Equipment inside a flameproof steel chamber is screwed down to its floor, but no screw hole may go through that floor. This part gives each screw its thread.

- The floor is 7.94 mm thick, with an 11.2 mm hole at each place. The part is welded in.
- It carries the equipment's underside 12 mm above the floor.
- One M5 screw comes from above and reaches up to 10 mm into the part.
- The thread is cut after welding, so that the weld can't spoil it.
- Needed: 480 a year, eight to a vehicle.

A blind thread in a solid plug keeps the floor closed. The M5 thread is 11.5 mm deep for a screw that enters 10 mm. With its drilled end the hole reaches about 14.7 mm into a piece 18.9 mm long, so some 4 mm of solid steel remains below it.

An 11 mm pilot drops into the floor's 11.2 mm hole and a shoulder sets the height, so the welder has nothing to measure. The pilot stops 1 mm short of the floor's underside and leaves a recess for the weld.

The shoulder is 15.875 mm across, the size of the bright bar itself. Only the pilot has to be turned before the piece is parted off, which suits 480 a year. S235 welds readily, and the load is only that of light equipment. The pilot's chamfered end helps it into the hole.

The model, in OpenSCAD:

```openscad
// Tray boss.

$fn = 96;

PLATE = 7.94;
PITCH = [[3, 0.5], [4, 0.7], [5, 0.8], [6, 1], [8, 1.25], [10, 1.5]];
LEAD_IN = 0.5;
BOSS_D = 15.875;
BOSS_H = 12;
BOSS_PILOT = 11;
eps = 0.01;

foot = 1 - PLATE;

// Length of a drill's point.
function point(d, angle = 140) = d / 2 / tan(angle / 2);

// A blind tapped hole down from the origin, drilled some pitches deeper than its thread.
module tapped(m, depth, pitches = 3) {
    pitch = lookup(m, PITCH);
    core = round((m - pitch + 0.049) * 10) / 10;
    floor_depth = depth + pitches * pitch;

    rotate_extrude()
        polygon([
            [0, eps],
            [m / 2, eps],
            [m / 2, -depth],
            [core / 2, -depth],
            [core / 2, -floor_depth],
            [0, -floor_depth - point(core)]
        ]);
}

// keeps the screws out of the flameproof floor
module boss() {
    difference() {
        rotate_extrude()
            polygon([
                [0, foot],
                [BOSS_PILOT / 2 - LEAD_IN, foot],
                [BOSS_PILOT / 2, foot + LEAD_IN],
                [BOSS_PILOT / 2, 0],
                [BOSS_D / 2, 0],
                [BOSS_D / 2, BOSS_H],
                [0, BOSS_H]
            ]);

        translate([0, 0, BOSS_H])
            tapped(5, 11.5);
    }
}

boss();
```
